Four of these hold a drone's spray tank between its landing legs, so we need 400 a year. Take as datum the point where the leg's axis meets the level of the tank's ledge.

The leg is a drawn tube of 22.2 mm diameter. It leans 21 degrees from plumb, with its top toward the tank. The ledge is a flat, level underside that rests on your part. It has an M6 thread 55 mm inboard of the datum. Beside the leg the tank's wall rises above the ledge, so nothing may stand higher than the ledge.

Tank, liquid and battery weigh about 24 kg together. In a 3 g landing that is about 180 N down on each clamp. The clamp must not slide along the leg, yet must come free with a hand tool. It gets wet with farm chemicals.

The weight arrives 55 mm from the leg, so this is a short bracket with a grip at one end. I mill it from 6061-T6; the tilted bore and the flat top then come from one part program. It is anodised afterwards, because farm chemicals pit bare aluminium.

The arm is 18 mm wide and 8 mm thick. At the step where it meets the 16 mm deep body, the moment is 180 N x 34 mm = 6.1 N m, or 32 MPa. The flat top carries the ledge directly, and the M6 screw only keeps the tank in place.

The bore leans 21 degrees with the leg and is 22.375 mm wide. This close fit, with a 2.5 mm slit, keeps the ears apart when the screw is tight. One M4 screw pulls them together. At 0.8 N m it gives about 1 kN; the slip load is to be tested. The ears point away from the tank, where a key reaches the screw.

The model, in FreeCAD:

```python
"""Tank clamp."""

import math
import FreeCAD as App
import Part
from FreeCAD import Vector

CLEAR_M4 = 4.5
CLEAR_M6 = 6.6
BLEND_R = 3.3
SKID_X = 296
SKID_Z = 17.5
LEG_Y = 68
LEG_ANGLE = 21
GEAR_D = 22.225
LEAN = math.radians(LEG_ANGLE)
CLAMP_R, CLAMP_H, CLAMP_ARM_W, CLAMP_ARM_T, CLAMP_STEP, CLAMP_EAR_X, CLAMP_EAR_W, CLAMP_SCREW_X, CLAMP_SLIT = 15, 16, 18, 8, -21, 32, 16, 26.5, 2.5
LEDGE_Z = 312
LEDGE_INSERTS = [(x, y) for x in (-128, 128) for y in (-LEG_Y, LEG_Y)]
CLAMP_X = SKID_X - (LEDGE_Z - SKID_Z) * math.tan(LEAN)


def drill(piece, at, way, d, depth):
    """A flat-bottomed hole in the piece that is being built."""
    return piece.cut(Part.makeCylinder(d / 2, depth, Vector(*at), Vector(*way)))


CLAMP_REACH = CLAMP_X - LEDGE_INSERTS[-1][0]
CLAMP_SHIFT = CLAMP_H * math.tan(LEAN)
CLAMP_BORE = GEAR_D + 0.15  # a close fit, so that the slit stays open on the smallest drawn tube; the pinch screw is tightened to 0.8 N m


def arc(centre, start, end):
    """The shorter arc about centre from start to end."""
    middle = (start - centre) + (end - centre)
    middle.normalize()
    return Part.Arc(start, centre + middle * (start - centre).Length, end).toShape()


def clamp_side(side):
    """The edges of the outline on one side of the x axis, from the arm to the ear."""
    arm_y, ear_y, corner_r = CLAMP_ARM_W / 2, CLAMP_EAR_W / 2, 1.5
    left, right = Vector(0, 0, 0), Vector(CLAMP_SHIFT, 0, 0)
    reach = CLAMP_R + BLEND_R

    # centres of the blends between the round body and the arm and ear
    arm_x = -math.sqrt(reach**2 - (arm_y + BLEND_R)**2)
    ear_x = CLAMP_SHIFT + math.sqrt(reach**2 - (ear_y + BLEND_R)**2)
    arm_blend = Vector(arm_x, side * (arm_y + BLEND_R), 0)
    ear_blend = Vector(ear_x, side * (ear_y + BLEND_R), 0)

    p1 = Vector(-CLAMP_REACH, side * arm_y, 0)
    p2 = Vector(arm_x, side * arm_y, 0)
    p3 = left + (arm_blend - left) * (CLAMP_R / reach)
    p4 = Vector(0, side * CLAMP_R, 0)
    p5 = Vector(CLAMP_SHIFT, side * CLAMP_R, 0)
    p6 = right + (ear_blend - right) * (CLAMP_R / reach)
    p7 = Vector(ear_x, side * ear_y, 0)
    p8 = Vector(CLAMP_EAR_X - corner_r, side * ear_y, 0)
    p9 = Vector(CLAMP_EAR_X, side * (ear_y - corner_r), 0)
    corner = Vector(CLAMP_EAR_X - corner_r, side * (ear_y - corner_r), 0)

    return [
        Part.makeLine(p1, p2),
        arc(arm_blend, p2, p3),
        arc(left, p3, p4),
        Part.makeLine(p4, p5),
        arc(right, p5, p6),
        arc(ear_blend, p6, p7),
        Part.makeLine(p7, p8),
        arc(corner, p8, p9),
    ]


def clamp_outline():
    arm_r = CLAMP_ARM_W / 2
    ear_end = CLAMP_EAR_W / 2 - 1.5
    arm_end = Part.Arc(
        Vector(-CLAMP_REACH, -arm_r, 0),
        Vector(-CLAMP_REACH - arm_r, 0, 0),
        Vector(-CLAMP_REACH, arm_r, 0),
    ).toShape()
    ear_line = Part.makeLine(Vector(CLAMP_EAR_X, ear_end, 0), Vector(CLAMP_EAR_X, -ear_end, 0))
    edges = [arm_end] + clamp_side(1) + [ear_line] + clamp_side(-1)
    return Part.Face(Part.Wire(Part.sortEdges(edges)[0]))


clamp = clamp_outline().extrude(Vector(0, 0, -CLAMP_H))
clamp = clamp.cut(Part.makeBox(CLAMP_REACH, 2 * CLAMP_R, CLAMP_H, Vector(CLAMP_STEP - CLAMP_REACH, -CLAMP_R, -CLAMP_ARM_T - CLAMP_H)))
bore = Part.makeCylinder(CLAMP_BORE / 2, 4 * CLAMP_H, Vector(0, 0, -2 * CLAMP_H))
bore.rotate(Vector(0, 0, 0), Vector(0, 1, 0), -LEG_ANGLE)
clamp = clamp.cut(bore)
clamp = drill(clamp, (-CLAMP_REACH, 0, 0), (0, 0, -1), CLEAR_M6, CLAMP_H)
clamp = drill(clamp, (CLAMP_SCREW_X, 0, -CLAMP_H / 2), (0, 1, 0), CLEAR_M4, CLAMP_EAR_W)
clamp = drill(clamp, (CLAMP_SCREW_X, 0, -CLAMP_H / 2), (0, -1, 0), 4, CLAMP_EAR_W)
clamp = clamp.cut(Part.makeBox(2 * CLAMP_EAR_X, CLAMP_SLIT, CLAMP_H, Vector(0, -CLAMP_SLIT / 2, -CLAMP_H)))

result = clamp.removeSplitter()
Part.show(result)
```
